Between an actuator's hollow rod and its front pin eye sits this fitting. The rod's front end is the datum: 27.96 mm outside, tapped M22 x 1.5 for 19 mm. The eye has 25 mm of M12 thread behind a jam nut of 19 mm across flats, and its pin must lie 39 mm ahead of the datum, 29 mm from the jam nut's seat. Inside the rod, the end of a screw comes to within 23 mm of the datum. The joint carries 650 N both ways and 2.2 kN in a stall, stands in factory air, and must be tightened with a spanner. 400 a year are required.

The pin's place leaves 10 mm for a head ahead of the rod. It is turned to the rod's own diameter and has two flats, 24 mm apart, for the spanner. They are wider than the 19 mm jam nut, which seats fully on the end face.

The M22 shank is 16 mm long. It seats on its shoulder before the tapped hole ends and stays 7 mm from the screw. M12 runs right through, and the total of 26 mm takes all 25 mm of the eye's thread.

A relief beside the shoulder lets the head close on the rod. It is the weakest section: 19.8 mm over a 12 mm hole leaves 195 mm², so a stall gives 2,200 / 195 = 11 MPa. Free-cutting steel is ample for that and turns quickly, and chrome plating protects it from rust.

CAD program (build123d, mm):

```python
"""Rod adapter."""

from build123d import *

THREAD_EDGE = 1
ROD_SIZE = 28
ROD_D = 27.96
RELIEF_L = 2.5
RELIEF_DEPTH = 1.1
ADAPTER_HEAD, ADAPTER_AF = 10, 24
ADAPTER_THREAD = 22
ADAPTER_SHANK = 16
EYE_THREAD = 12
UP = (Align.CENTER, Align.CENTER, Align.MIN)


def rims(part, d, *levels):
    """The full circles of that diameter at these heights."""
    circles = part.edges().filter_by(GeomType.CIRCLE).filter_by(lambda e: e.is_closed)
    return [e for e in circles if abs(2 * e.radius - d) < 1e-4 and any(abs(e.arc_center.Z - z) < 1e-4 and abs(e.center().Z - z) < 1e-4 for z in levels)]


def half_section(*points):
    """A sketch to revolve about z, from its corners (diameter, z)."""
    with BuildSketch(Plane.XZ) as section:
        with BuildLine():
            Polyline([(d / 2, z) for d, z in points], close=True)
        make_face()
    return section.sketch


with BuildPart() as adapter:
    root = ADAPTER_THREAD - 2 * RELIEF_DEPTH
    revolve(half_section((0, -ADAPTER_SHANK), (ADAPTER_THREAD, -ADAPTER_SHANK), (ADAPTER_THREAD, -RELIEF_L), (root, -RELIEF_L), (root, 0),
                         (ROD_D, 0), (ROD_D, ADAPTER_HEAD), (0, ADAPTER_HEAD)), Axis.Z)
    chamfer(rims(adapter, ADAPTER_THREAD, -ADAPTER_SHANK) + rims(adapter, ROD_D, ADAPTER_HEAD), THREAD_EDGE)
    Hole(EYE_THREAD / 2)
    with GridLocations(ADAPTER_AF + ROD_SIZE, 0, 2, 1):  # spanner flats
        Box(ROD_SIZE, ROD_SIZE, ADAPTER_HEAD, align=UP, mode=Mode.SUBTRACT)

result = adapter.part
```
